- A shoe under a saw's leg carrier: it steadies the carrier on the stone block while the handler bears the weight.
- Carrier: two parallel plates, 260 mm over their outer faces. Welding spreads this, so allow for a packing of up to 10 mm on the rear side.
- Datum: inner end of the plates' straight lower edge, which is 910 mm long.
- M10 threads in both plates, along and above that edge: (110, 32), (470, 32), (830, 45), (870, 19) mm.
- A rubber pad, 300 × 200 mm, is glued underneath near the outer end.
- Load through the pad: 5 kN.
- Scraped by rough stone, so it must come off for replacement.
- 12 a year.

A channel does everything here: its back takes the pad and its flanges reach up to the threads. I fold it from 5 mm S355 sheet to 280 × 75 mm, 930 mm long, and drill it, as channel of that size isn't stocked.

Inside it measures 270 mm, which leaves the 10 mm for packing. The plates' edges stay 8 mm above the channel's floor, clear of the inside corners if these are folded to a radius of 8 mm at most, so the load passes through the screws. Eight 11 mm holes, four in each flange, take the M10 screws, which carry 0.6 kN each on average. The pad ends 20 mm short of the rail's outer end, so its centre lies 180 mm outward of the screws' centre, and the outermost screws carry about 1 kN each. That is still little for an M10. The highest hole's centre is 17 mm from the flange's edge.

Taken as a simple strip between the flanges, the back sees 175 MPa under 5 kN spread by the pad, and 275 MPa if the stone touches only along the middle. Both are below the yield of 355 MPa. It would not bear the weight of the head.

The model, in OpenSCAD:

```openscad
/*
Brace rail.

z runs along the rail from its inner end, y up from the underside of its back, and x across from its middle.
The brief's datum, the inner end of the plates' lower edge, is at z = 10, y = 13. The folded corners are drawn sharp.
*/

$fn = 96;
eps = 0.01;

CLEAR = 11;  // M10 clearance hole, ISO 273 medium
FRONT_Y = 170;
REAR_Y = 430;
BRACE_L = 930;
BRACE_H = 75;
BRACE_T = 5;
BRACE_SCREWS = [[120, 45], [480, 45], [840, 58], [880, 32]];  // along, up
BRACE_SHIM = [820, 60, 10];  // behind the carrier, cut from the sheet that fills the measured gap
BRACE_W = REAR_Y - FRONT_Y + BRACE_SHIM[2] + 2 * BRACE_T;

module profile() {
    difference() {
        translate([-BRACE_W / 2, 0])
            square([BRACE_W, BRACE_H]);
        translate([-BRACE_W / 2 + BRACE_T, BRACE_T])
            square([BRACE_W - 2 * BRACE_T, BRACE_H]);
    }
}

// Each hole runs across both flanges.
module flange_holes() {
    for (screw = BRACE_SCREWS)
        translate([0, screw[1], screw[0]])
            rotate([0, 90, 0])
                cylinder(d = CLEAR, h = BRACE_W + 2 * eps, center = true);
}

difference() {
    linear_extrude(height = BRACE_L)
        profile();
    flange_holes();
}
```
